In a compressor's oil circuit a sliding sleeve chooses between hot oil and cooled oil. Datum: the floor of its 24 mm bore, z up.

The floor has a 12 mm outlet. Two passages of 9.5 mm open into the bore's side: hot oil at z 8, cooled oil at z 47. Cold, the sleeve must shut the upper one; hot, the lower one.

A bought wax element moves it. The element has an M10 x 1 stud, 6 mm long, under a 12 mm hexagon, whose shoulder is at z 39 when cold. By 70 °C it has pushed itself down by 10 mm; 13 mm must be possible. A return spring, 15 mm outside, stands on the floor and reaches z 33 when cold, with 31 N, rising to 66 N after 13 mm.

About 10 l/min of mineral oil flow through, at up to 110 °C. 800 a year.

The passages lie 39 mm apart, so a sleeve 39 mm long can do both jobs with one movement. Cold, it stands from z 13 to 52, over the upper passage. After 10 mm it stands from z 3 to 42, over the lower one, with the upper one open.

It is turned from brass C360, which slides well in oil. At 23.92 mm it has 0.08 mm of play in the bore. No seal is needed, as a small leak between hot and cooled oil does no harm.

A web 6 mm thick, 20 mm above the lower end, is threaded M10 x 1 for the wax element and is the seat of the spring. Both skirts are bored to 21 mm, which leaves a wall of 1.5 mm. The cooled oil has to pass the web, so eight 3 mm holes are drilled round the thread: 57 mm². The spring, when centred, overlaps each hole by 0.3 mm, which leaves 54 mm², or 3.1 m/s at 10 l/min.

The part in build123d (millimetres):

```python
"""Thermostat sleeve. Cold, its upper skirt shuts the way from the cooler; hot, its lower skirt shuts the bypass, with travel to spare.
Origin in the middle of its lower end, which stands 13 above the bore's floor when cold."""

from collections import namedtuple
from build123d import *

X, Y, Z = Vector(1, 0, 0), Vector(0, 1, 0), Vector(0, 0, 1)


def on(point, z_dir=Z, x_dir=None):
    """The place at a point whose z axis runs along z_dir."""
    z_dir = Vector(z_dir).normalized()
    x_dir = x_dir if x_dir is not None else Y if abs(z_dir.X) > 0.5 else X
    return Plane(Vector(point), x_dir, z_dir).location


Thread = namedtuple("Thread", "d pitch stud port")
M10_FINE = Thread(10, 1, 6, 6)
SLEEVE_L = 39
SLEEVE_WEB = 26
SLEEVE_BORE = 21
VALVE_BORE = 24


def boss(d, points, way, length, mode=Mode.ADD):
    add([Solid.make_cylinder(d / 2, length, Plane(on(p, way))) for p in points], mode=mode)


def bore(d, points, way, depth):
    """Through holes, or blind ones with a flat floor."""
    boss(d, points, way, depth, Mode.SUBTRACT)


Cut = namedtuple("Cut", "kind d points way depth pitch", defaults=(0,))


def drilled(d, points, way, depth):
    return [Cut("drill", d, points, way, depth)]


def machine(holes):
    for kind, d, points, way, depth, _ in holes:
        tip = {"drill": [(d / 2, depth), (0, depth + 0.3 * d)], "chamfer": [(d / 2, depth), (0, depth)]}.get(kind)
        if tip:
            mouth = d / 2 + depth * (kind == "chamfer")
            hole = Solid.revolve(Face(Wire.make_polygon([(r, 0, z) for r, z in [(0, 0), (mouth, 0), *tip]])), 360, Axis.Z)
            add([on(p, way) * hole for p in points], mode=Mode.SUBTRACT)
        else:
            bore(d, points, way, depth)


def turned(profile, mode=Mode.ADD):
    """A closed profile of (radius, z), turned about z."""
    revolve(Face(Wire.make_polygon([(r, 0, z) for r, z in profile])), Axis.Z, mode=mode)


def stepped(z, *steps, edge=0.5):
    """A round from z upward through steps of (diameter, end), its outer edges broken."""
    radii, profile = [0, *(d / 2 for d, _ in steps), 0], [(0, z)]
    for before, r, after, (_, end) in zip(radii, radii[1:], radii[2:], steps):
        profile += [(r - edge, z), (r, z + edge)] if 0 < edge < r - before else [(r, z)]
        profile += [(r, end - edge), (r - edge, end)] if 0 < edge < r - after else [(r, end)]
        z = end
    turned([*profile, (0, z)])


def hollow(d, z0, z1):
    bore(d, [(0, 0, z0)], Z, z1 - z0)


SLEEVE_HOLES = drilled(3, [(X * 8.7).rotate(Axis.Z, 45 * k) + Z * SLEEVE_WEB for k in range(8)], -Z, M10_FINE.port + 1)

with BuildPart() as p:
    stepped(0, (VALVE_BORE - 0.08, SLEEVE_L), edge=0.3)
    hollow(SLEEVE_BORE, 0, SLEEVE_WEB - M10_FINE.port)
    hollow(SLEEVE_BORE, SLEEVE_WEB, SLEEVE_L)
    hollow(M10_FINE.d, 0, SLEEVE_L)  # M10 x 1 for the wax element
    machine(SLEEVE_HOLES)

result = p.part
```
